Lower body of a toy quadcopter, carrying both front rotors. Datum: x right, y forward, z up from the floor.

- Motors 8.5 x 16, upright at (±35, 35), top face z 35.1; propellers 51.6 across, above z 37. Each motor's two 0.6 leads run inboard; their plug, 4.3 x 3, must pass up to the board.
- Motor caps: rim z 28, radius 5.4; three loops catch at z 34.3, inner radius 5.7.
- Hull: foam bores of radius 27.15 about the motor axes, ledge z 31.8.
- Upper body: seam z 38, or 33.5 beyond x ±29; 1.7 screws from below at (±32.3, -3.6), (0, -56), (0, 26.5).
- Tilt axle 8, along x at y -41.5, z 38; under it a leaf spring, 23 x 6, underside z 30.7. The axle carries two rear ducts of radius 29.7, centred at x ±35 and cut off at x ±7.1 to pass the body, which turn through 90° from upright to flat.
- Board: underside z 34.3, screws (0, -21), (0, 19.6); under it the battery's header, 6.4 x 3.2, at (0, 12.95). Its 3 mm lamp, at z 38, shines out through the right flank at (16, -17.2), 52° aft of abeam.
- Battery from below: x ±17.8, y -18.7 to 16.9, top z 31.6, hollowed to radius 32.45 about (±35, 35) and (±35, -41.5); barbs catch at z 24.1, reaching x ±18.7.

Thrust 31 g a motor; falls of 0.85 m; wet. Moulds without side actions. 50,000 yearly.

Rotors, battery and board all line up along z, so one ABS moulding pulled along the rotor axes can hold them without slides. Walls are 1 thick with 0.7° of draft.

Each duct ring has a bore radius of 26.45 and a wall of 1.1. Its outer radius of 27.55 is 0.4 over the hull's bore, which gives the grip. It flares to 29.7, so it meets a wall 3.9 before the blades do. Three spokes hold the pod. The thick one, 4.1 x 4.6, has a channel 1.4 wide for two leads side by side. The pod's bore is 8.4 at its top and grips the can; three barbs outside take the cap.

Two ribs and the thick spoke's root tie each ring to the body. The battery bay's roof is at z 31.7, and the edges of the wing floors at x ±18 catch the barbs. Half bearings of 8.3 take the axle. Hollow towers guide the body screws, and four 2 mm holes drain the belly.

The model, in CadQuery:

```python
"""Frame."""

import math
import cadquery as cq

TRACK = 35  # centre plane to each rotor
FRONT_Y, FRONT_Z = 35, 39  # centre of a front duct's mouth
TILT_Y, TILT_Z = -41.5, 38  # tilt axis of the rear ducts
MID_Y = (FRONT_Y + TILT_Y) / 2  # middle of the four rotors in flight
FRONT_SPOKE = 39  # degrees from abeam: the thick spoke of a front duct
WALL = 1
DRAFT = 0.7
DUCT_BORE, DUCT_WALL, DUCT_DEPTH, DUCT_FLARE_R, DUCT_FLARE_H = 26.45, 1.1, 7.2, 29.7, 3.4
LIP_Z = -0.45  # the mouth is widest here
POD_R, POD_TOP, POD_SEAM, POD_END = 5.4, -2.9, -11, -23.2  # the pod's head is part of the duct; below the seam it is the motor cap
POD_EDGE, POD_EYE = 0.8, 6  # the eye leaves the motor's vents open
POD_PRESS, POD_DRAFT = 0.1, 0.55  # the bore's top is this much under the motor's can
POD_BARB = (0.75, 6.1, -4.8)  # half width, radius, height of its catch: three barbs between the spokes
SPOKE_LINE = [(3.8, -10.6), (14, -10.2), (22, -8.7), (27.1, -7.2)]  # underside: radius, height
THIN_SPOKE, THICK_SPOKE = (1.9, 3.1, 0.5), (4.1, 4.6, 0.9)  # width, depth, top edges
CHANNEL_W, CHANNEL_ROOF = 1.4, 1.1  # for the motor's leads, under the thick spoke; the width is at the roof
CHANNEL_LEAN = 2.5  # its sides, where the mould's halves meet
MOTOR_D = 8.5
MOTOR_Z = POD_TOP - WALL  # front face, from the duct's mouth
SEAM_Z, WING_SEAM_Z, WING_SEAM_X = TILT_Z, 33.5, 29
SCOOP_R = 30.8  # the body's flanks are hollowed about the four ducts
WING_X, WING_FRONT = 38, [(25.5, 5.9), (39, 1.5)]
BOOM_W, BOOM_END, NOSE_Y = 13.8, -61.5, 41.5
PLAN_CORNER = 2.4
BELLY_Z = 23
FRAME_SIDE = [(-62, 42), (-61.75, 38), (-60.3, 32), (-53, 26.8), (-42, 24.5), (-30, BELLY_Z), (25, BELLY_Z), (38, 29), (42, 38), (42, 42)]
FRAME_FRONT = [(21, BELLY_Z - 0.5), (34, 25.5), (39, 28.5), (39, 42)]
BODY_EDGE = 1.2
BOOM_PIP = (-50.5, 2.4, 0.4, 2.2)  # y, diameter, how far it stands out, height: under the seam on each flank
SCREW_L = 6
PILOT_D = 1.4
CLEAR_D = 2.0
BOSS_D = 3.8
TOWER_BORE, SPIGOT_H = 3.8, 0.8
BODY_SCREWS = [(32.3, -3.6, 30), (-32.3, -3.6, 30), (0, -56, 36.5), (0, 26.5, 45)]  # where each head bears
DUCT_TIES = [(8, 1.2), (FRONT_SPOKE, 4.5), (92, 1.4)]  # degrees from abeam, width: they join a front duct to the body
CHANNEL_REACH = SCOOP_R + WALL + 0.5  # a front lead channel ends inside the body
DRAINS, DRAIN_D = [(4.4, 19.8), (4.4, -21.6)], 2  # let water out of the nose and the boom
LAMP_ANGLE, LAMP_D = 52, 3.2  # from abeam, about the right rear duct
AXLE_D = 8
AXLE_PLAY = 0.3
CAM_R = 6.3
CAM_LIFT = 0.3
LEAF_L, LEAF_W, LEAF_T, LEAF_SPAN, LEAF_PRELOAD = 23, 6, 0.3, 21, 1
RIDGE_H = 2
LEAF_NOTCH = (1.3, 2)
CASE_Y = (-15.4, 20.1)
CASE_SCOOP_R = 32.45
BAY_PLAY, ROOF_Z = 0.3, 31.7
BAY_LEAD_IN = 0.4
LEDGE_X = 18
PLUG_Y = 16.2
PLUG = (6.4, 3.2)
HEADER_PLAY = 0.4
COAMING_H = 1.1
BOARD_Z = 34.3
BOARD_SCREWS = [(0, -21), (0, 19.6)]
BOARD_RESTS = [(15.5, MID_Y), (-15.5, MID_Y)]


def mirrored(half):
    """A symmetric outline from its right half."""
    return [*half, *[(-x, y) for x, y in reversed(half)]]


def rise(length, degrees):
    return length * math.tan(math.radians(degrees))


def both_sides(part):
    return part.mirror("YZ", union=True)


def turn(part, degrees):
    return part.rotate((0, 0, 0), (0, 0, 1), degrees)


def slab(plane, points, half=100, inset=0.0, offset=0.0):
    """A polygon, drawn in by inset, extruded to both sides of its plane."""
    profile = cq.Workplane(plane).workplane(offset=offset - half).polyline(points).close()
    if inset:
        profile = profile.offset2D(-inset, "intersection")
    return profile.extrude(2 * half)


def block(x0, y0, x1, y1, z0, z1, angle=0.0):
    """A rectangle extruded from z0 to z1, up or down; it narrows on the way by the draft angle."""
    width, depth = abs(x1 - x0), abs(y1 - y0)
    lean = 2 * rise(abs(z1 - z0), angle)
    return (
        cq.Workplane("XY", origin=((x0 + x1) / 2, (y0 + y1) / 2, z0))
        .rect(width, depth)
        .workplane(offset=z1 - z0)
        .rect(width - lean, depth - lean)
        .loft(ruled=True)
    )


def turned(points, at=(0, 0)):
    """A profile of (radius, height) revolved about the upright through a point."""
    part = cq.Workplane("XZ").polyline(points).close().revolve(360, (0, 0, 0), (0, 1, 0))
    return part.translate((at[0], at[1], 0))


def post(at, d, z0, z1, angle=DRAFT):
    """A boss, pin or hole of diameter d at z0, which narrows toward z1."""
    return turned([(0, z0), (d / 2, z0), (d / 2 - rise(abs(z1 - z0), angle), z1), (0, z1)], at)


def spoke(width, depth):
    """A curved spoke from the pod to the ring, toward -x."""
    low = [(-r, z) for r, z in SPOKE_LINE]
    high = [(-r, z + depth) for r, z in SPOKE_LINE]
    return (
        cq.Workplane("XZ")
        .workplane(offset=-width / 2)
        .spline(low)
        .lineTo(*high[-1])
        .spline(high[::-1])
        .close()
        .extrude(width)
    )


def rounded_spoke(width, depth, edge):
    """A spoke with drafted sides; one of its top edges is round."""
    return (
        spoke(width + 1, depth)
        .intersect(block(-40, -width / 2, 0, width / 2, SPOKE_LINE[0][1] - 1, 0, DRAFT))
        .faces("not %PLANE")
        .faces(">Z")
        .edges(">Y")
        .fillet(edge)
    )


def channel(reach):
    """The way for the motor's leads: up a slot in the pod, along the thick spoke and out through the ring."""
    roof = [(-r, z + THICK_SPOKE[1] - CHANNEL_ROOF) for r, z in SPOKE_LINE]
    top, foot = roof[-1][1], POD_END - 1
    half = CHANNEL_W / 2
    sides = mirrored([(half + rise(top - foot, CHANNEL_LEAN), foot), (half + rise(top, CHANNEL_LEAN), 0)])
    way = [(-3, roof[0][1]), *roof, (-reach, top), (-reach, foot), (-3, foot)]
    return slab("XZ", way, CHANNEL_W + 2).intersect(slab("YZ", sides, reach, offset=-2 - reach))


def motor_bore():
    """The can goes in from behind, up to a lip, and is gripped at its head."""
    top = (MOTOR_D - POD_PRESS) / 2
    mouth = top + rise(MOTOR_Z - POD_SEAM, POD_DRAFT)
    return turned([(0, POD_SEAM - 0.1), (mouth + 0.3, POD_SEAM - 0.1), (mouth, POD_SEAM + 0.4), (top, MOTOR_Z), (POD_EYE / 2, MOTOR_Z), (POD_EYE / 2, 0), (0, 0)])


def pod():
    """The head of the pod, with three ramped barbs for the cap."""
    half, reach, catch = POD_BARB
    ramp = [(POD_R - 0.7, POD_SEAM + 0.1), (POD_R - 0.2, POD_SEAM + 0.1), (reach, catch - 0.4), (reach, catch + 1), (POD_R - 0.7, catch + 1)]
    sides = mirrored([(half + rise(catch - POD_END, 3), POD_END), (half, catch)])
    barb = slab("XZ", ramp, 2).intersect(slab("YZ", sides, 2, offset=POD_R + 1))
    part = post((0, 0), 2 * POD_R, POD_SEAM, POD_TOP).edges(">Z").fillet(POD_EDGE)
    for angle in (0, 120, 240):
        part = part.union(turn(barb, angle))
    return part


def arc_middle(start, end, tangent):
    """The middle of an arc that leaves its start along a tangent."""
    x, y = end[0] - start[0], end[1] - start[1]
    angle = math.atan2(x * tangent[1] - y * tangent[0], x * tangent[0] + y * tangent[1])
    bulge = math.tan(angle / 2) / 2
    return (start[0] + x / 2 - y * bulge, start[1] + y / 2 + x * bulge)


def ring():
    inner, outer = DUCT_BORE, DUCT_BORE + DUCT_WALL
    lean = rise(DUCT_DEPTH - DUCT_FLARE_H, 1.5)
    inside, outside = (inner + lean, -DUCT_FLARE_H), (outer + lean, -DUCT_FLARE_H)
    lip_in, lip_out = (DUCT_FLARE_R - 0.7, 0), (DUCT_FLARE_R - 0.3, -0.95)
    return (
        cq.Workplane("XZ")
        .moveTo(*inside)
        .lineTo(inner, -DUCT_DEPTH)
        .lineTo(outer, -DUCT_DEPTH)
        .lineTo(*outside)
        .threePointArc(arc_middle(outside, lip_out, (0.03, 1)), lip_out)
        .threePointArc((DUCT_FLARE_R, LIP_Z), lip_in)
        .threePointArc(arc_middle(inside, lip_in, (0.03, 1)), inside)
        .close()
        .revolve(360, (0, 0, 0), (0, 1, 0))
    )


def duct():
    """Ring, three spokes and the head of the pod."""
    thin = rounded_spoke(*THIN_SPOKE)
    return (
        ring()
        .union(pod())
        .union(rounded_spoke(*THICK_SPOKE))
        .union(turn(thin, 120))
        .union(turn(thin, 240))
        .cut(motor_bore())
    )


DUCT_CENTRES = [(side * TRACK, y) for side in (1, -1) for y in (FRONT_Y, TILT_Y)]
FRONT_DUCTS = [cq.Location((side * TRACK, FRONT_Y, FRONT_Z), (0, 0, 1), 90 - side * (90 - FRONT_SPOKE)) for side in (1, -1)]
LAMP_WAY = cq.Vector(math.cos(math.radians(LAMP_ANGLE)), -math.sin(math.radians(LAMP_ANGLE)), 0)
LAMP_AT = cq.Vector(TRACK, TILT_Y, SEAM_Z) - LAMP_WAY * SCOOP_R
LEAF_Z = TILT_Z - CAM_R + CAM_LIFT + LEAF_PRELOAD - RIDGE_H - LEAF_T  # its underside, where it lies on the frame
BAY_Y = (MID_Y + CASE_Y[0] - BAY_PLAY, MID_Y + CASE_Y[1] + BAY_PLAY)


def diamond(x, y0, y1, radius, z0, z1, angle):
    """A drafted block, hollowed about the four ducts."""
    part = block(-x, y0, x, y1, z0, z1, angle)
    for at in DUCT_CENTRES:
        part = part.cut(post(at, 2 * radius, z0, z1, -angle))
    return part


def body_plan(inset=0.0):
    (x0, y0), (x1, y1) = WING_FRONT
    nose, boom_end = NOSE_Y - inset, BOOM_END + inset
    front = [(x0, y0 - inset * 1.05), (x1, y1 - inset * 1.05), (x1, y0 + 3), (x0, y0 + 3)]
    right = cq.Wire.makePolygon([cq.Vector(x, y) for x, y in front], close=True)
    left = cq.Wire.makePolygon([cq.Vector(-x, y) for x, y in reversed(front)], close=True)
    return (
        cq.Sketch()
        .push([(0, (TILT_Y + nose) / 2)])
        .rect(2 * (WING_X - inset), nose - TILT_Y)
        .reset()
        .push([cq.Location((x, y, 0), (0, 0, 1), 0 if x > 0 else 180) for x, y in DUCT_CENTRES])
        .circle(SCOOP_R + inset, mode="s")
        .reset()
        .face(right, mode="s")
        .face(left, mode="s")
        .push([(0, (boom_end + MID_Y) / 2)])
        .rect(BOOM_W - 2 * inset, MID_Y - boom_end)
        .reset()
        .clean()
        .vertices(">X or <X or >Y or <Y")
        .fillet(PLAN_CORNER - inset)
        .reset()
    )


def below_seam():
    """All that lies under the seam, which steps down at the wing tips."""
    return slab("XZ", mirrored([(120, -20), (120, WING_SEAM_Z), (WING_SEAM_X + 0.4, WING_SEAM_Z), (WING_SEAM_X, SEAM_Z)]))


def boom_bevel(edge, size, inset):
    """A bevel along the boom's lower edge."""
    (y0, z0), (y1, z1) = edge[:2]
    start = (2 * y0 - y1, 2 * z0 - z1)
    cover = [(start[0] - 9, start[1] + 2), (start[0] - 9, SEAM_Z - 45), (edge[-1][0], SEAM_Z - 45)]
    ends = [
        cq.Workplane("YZ")
        .workplane(offset=BOOM_W / 2 - size + depth)
        .polyline([*cover, *edge[:0:-1], start])
        .close()
        .offset2D(depth + inset * 1.4, "intersection")
        .val()
        for depth in (-1.5, size + 0.5)
    ]
    return cq.Workplane(obj=cq.Solid.makeLoft(ends, True))


def tub(inset=0.0):
    height = SEAM_Z + inset - (BELLY_Z - 1)
    foot = body_plan(inset + rise(height, DRAFT))
    bevel = boom_bevel([*FRAME_SIDE[2:5], (FRAME_SIDE[5][0] - 3, BELLY_Z + 0.5)], 1.6 * BODY_EDGE, inset)
    return (
        cq.Workplane("XY", origin=(0, 0, BELLY_Z - 1))
        .placeSketch(foot, body_plan(inset).moved(cq.Location((0, 0, height))))
        .loft(ruled=True)
        .intersect(slab("YZ", FRAME_SIDE, inset=inset).edges("|X").fillet(1.5))
        .intersect(slab("XZ", mirrored(FRAME_FRONT), inset=inset))
        .cut(both_sides(bevel))
    )


def tub_room():
    """The frame's inside from above: wings, boom and nose, and the space over the bay's roof."""
    return tub(WALL).cut(bay_mouth(BAY_Y[0] - WALL, BAY_Y[1] + WALL, ROOF_Z + WALL, DRAFT))


def bay_mouth(y0, y1, top, angle):
    """The bay is open toward the wings, between their floors and its roof."""
    sides = mirrored([(LEDGE_X, BELLY_Z - 3), (LEDGE_X, BELLY_Z + WALL), (LEDGE_X - 0.7, ROOF_Z + WALL + 0.1)])
    return block(-30, y0, 30, y1, BELLY_Z - 2, top, angle).intersect(slab("XZ", sides))


def bay():
    flare = BAY_LEAD_IN + 0.1
    return (
        diamond(LEDGE_X + 2, *BAY_Y, CASE_SCOOP_R - BAY_PLAY - 0.15, BELLY_Z - 1, ROOF_Z, DRAFT)
        .intersect(bay_mouth(-30, 30, ROOF_Z + 0.5, 0))
        .union(diamond(LEDGE_X + flare, BAY_Y[0] - flare, BAY_Y[1] + flare, CASE_SCOOP_R - BAY_PLAY - flare, BELLY_Z - 0.1, BELLY_Z + WALL - 0.1, 35))
    )


def tower(at, core):
    """A hollow post for a body screw; its rim locates the upper body's boss."""
    top = at[2] + WALL + SPIGOT_H
    return post(at, TOWER_BORE + 2 * WALL - 0.2, top, BELLY_Z, -DRAFT).intersect(core.union(post(at, 12, SEAM_Z - 4, 60, 0)))


def tower_bore(at):
    seat, top = at[2], at[2] + WALL
    radius = TOWER_BORE / 2 - 0.1
    return turned([(0, BELLY_Z - 1), (radius + rise(seat - BELLY_Z, DRAFT), BELLY_Z - 1), (radius, seat), (CLEAR_D / 2, seat), (CLEAR_D / 2, top), (BOSS_D / 2 + 0.1, top),
                   (BOSS_D / 2 + 0.2, top + SPIGOT_H + 0.1), (0, top + SPIGOT_H + 0.1)], at)


def boom_pip():
    y, d, proud, height = BOOM_PIP
    return post((BOOM_W / 2 + proud - d / 2, y), d, SEAM_Z, SEAM_Z - height, 5)


def header_way(grown=0.0):
    x, y = (size / 2 + HEADER_PLAY + grown for size in PLUG)
    return -x, MID_Y + PLUG_Y - y, x, MID_Y + PLUG_Y + y


def frame_fittings(core):
    """Bosses and rests for the board, the header's coaming, and the two rests of the detent leaf."""
    fittings = [post(at, BOSS_D, BOARD_Z, BELLY_Z + WALL / 2, -DRAFT) for at in BOARD_SCREWS]
    fittings += [post(at, 1.6, BOARD_Z, ROOF_Z + WALL / 2, -DRAFT) for at in BOARD_RESTS]
    fittings += [block(*header_way(WALL), ROOF_Z + WALL + COAMING_H, ROOF_Z + WALL / 2, -DRAFT).edges("not #Z").fillet(WALL)]
    for way, rest in ((1, 1.2 * WALL), (-1, 2.4 * WALL)):  # the aft rest runs into the screw tower
        y = TILT_Y + way * LEAF_SPAN / 2
        key = TILT_Y + way * (LEAF_L / 2 - LEAF_NOTCH[1] + 0.12)
        fittings += [block(-LEAF_W / 2, y, LEAF_W / 2, y + way * rest, LEAF_Z, BELLY_Z, -DRAFT).intersect(core),
                     block(-WALL / 2, key, WALL / 2, key + way * (LEAF_NOTCH[1] + 0.5), LEAF_Z + 1.4, BELLY_Z, -DRAFT).intersect(core)]
    return fittings


def duct_ties():
    """What joins a front duct to the body: the root of its thick spoke, and two ribs."""
    foot, reach = FRONT_Z - DUCT_DEPTH, SCOOP_R + WALL / 2
    in_ring = [(-DUCT_BORE - 0.5, SEAM_Z - 2.4), (-DUCT_FLARE_R + 0.9, SEAM_Z + 0.5), (-DUCT_FLARE_R + 0.15, SEAM_Z + 0.5)]
    wing = [(-DUCT_BORE - 0.5, foot - 2), *in_ring, (-DUCT_FLARE_R - 0.1, WING_SEAM_Z), (-reach - 2.2, WING_SEAM_Z), (-reach - 2.2, foot - 2)]
    nose = [(-DUCT_BORE - 0.5, foot), *in_ring, (-DUCT_FLARE_R, SEAM_Z), (-reach, SEAM_Z), (-reach, foot)]
    ties = []
    for side, (angle, width) in zip((nose, nose, wing), DUCT_TIES):
        tie = slab("XZ", side).intersect(block(-40, -width / 2, 0, width / 2, FRONT_Z, BELLY_Z, DRAFT))
        ties.append(turn(tie, angle).translate((TRACK, FRONT_Y, 0)))
    return ties


def seam_holes():
    """The axle's bearings and the lamp's window, half in the frame and half in the upper body."""
    axle = cq.Workplane("YZ", origin=(-BOOM_W, TILT_Y, TILT_Z)).circle((AXLE_D + AXLE_PLAY) / 2).extrude(2 * BOOM_W)
    lamp_plane = cq.Plane(LAMP_AT + LAMP_WAY, cq.Vector(0, 0, 1), LAMP_WAY * -1)
    lamp = cq.Workplane(lamp_plane).circle(LAMP_D / 2).extrude(WALL + 2)
    return [axle, lamp]


def make_frame():
    """Lower body, battery bay and both front ducts."""
    core = tub(WALL / 2)
    frame = tub().intersect(below_seam()).union(both_sides(boom_pip())).cut(tub_room()).cut(bay())
    for at in BODY_SCREWS:
        frame = frame.union(tower(at, core))
    for fitting in frame_fittings(core):
        frame = frame.union(fitting)

    front_duct = duct().val()
    for place in FRONT_DUCTS:
        frame = frame.union(cq.Workplane(obj=front_duct.moved(place)))
    for tie in duct_ties():
        frame = frame.union(both_sides(tie))

    leads = channel(CHANNEL_REACH).val()
    plug_way = block(-SCOOP_R - WALL - 4, -2.3, -SCOOP_R - WALL - 0.45, 2.3, ROOF_Z - FRONT_Z - 0.5, ROOF_Z - FRONT_Z + 2).val()  # a plug passes the roof here
    for place in FRONT_DUCTS:
        frame = frame.cut(cq.Workplane(obj=leads.moved(place))).cut(cq.Workplane(obj=plug_way.moved(place)))

    for at in BODY_SCREWS:
        frame = frame.cut(tower_bore(at))
    for at in BOARD_SCREWS:
        frame = frame.cut(post(at, PILOT_D, BOARD_Z, BOARD_Z - SCREW_L - 1))
    frame = frame.cut(block(*header_way(), ROOF_Z - 1, BOARD_Z))
    for at in DRAINS:
        frame = frame.cut(both_sides(post(at, DRAIN_D, BELLY_Z - 1, BELLY_Z + WALL + 1, 0)))
    for hole in seam_holes():
        frame = frame.cut(hole)
    return frame


result = make_frame()
```
